Please design the shaft on which a tilting door lever swings on a wafer load port. There is one at each side, so we need 800 a year.

Take the outer face of the carriage's ear as datum, outward positive. The ear is aluminium, from -20 to 0, with a 9.98 mm reamed bore right through. A shim ring, 10 mm bore and 14 mm outside, lies from 0 to 1. A 6000 ball bearing, 10 x 26 x 8, lies from 1 to 9, and its outer ring sits in the lever. The two levers are tied together, which keeps both bearings against their shims.

A guide rail passes 7.5 mm inside the ear's inner face. The lever swings only 6°, with up to 200 N radially at the bearing's middle. The shaft must stay fixed in the ear. It works in clean-room air and must not rust or flake.

The ear's bore is 0.02 mm under 10 and the bearing's is 10, so one plain diameter can serve both. I make it 10.01 mm: 0.03 mm of interference holds the shaft in the ear, and the bearing goes on with a light press. A shoulder or clip would add work for nothing, since the tied levers already keep the bearings in place.

The length is 29 mm, from the ear's inner face to the bearing's outer face. Nothing stands out toward the rail, and the ear grips all but the chamfer.

Bending is small: 200 N x 5 mm = 1,000 N mm on a section modulus of 98 mm³ gives 10 MPa. Hardened steel is not needed, because the inner ring does not turn on the shaft. I choose 303 stainless, which turns well and needs no plating that could flake. It is faced and chamfered from bar, then ground to size and passivated. The 0.5 mm chamfers at both ends lead it into the ear and the bearing onto it.

CAD program (FreeCAD, mm):

```python
"""Pivot shaft. Pressed into an ear of the carriage, flush with its inner face.

z points outward; z = 0 is the bearing's inner face, 1 mm outside the ear's outer face.
"""

import FreeCAD as App
import Part
from FreeCAD import Vector

BEARINGS = {6000: (10, 15.1, 26, 8), 688: (8, 10.6, 16, 5), 686: (6, 8.2, 13, 5)}  # bore, over the inner ring, outside, width
CARRIAGE_HALF = 35
PIVOT_D = 10
PIVOT_EAR = 20
CHEEK_INNER = CARRIAGE_HALF + 1

start = CARRIAGE_HALF - PIVOT_EAR - CHEEK_INNER
end = BEARINGS[6000][3]

shaft = Part.makeCylinder((PIVOT_D + 0.01) / 2, end - start, Vector(0, 0, start))
shaft = shaft.makeChamfer(0.5, [e for e in shaft.Edges if isinstance(e.Curve, Part.Circle)])

result = shaft
Part.show(result)
```
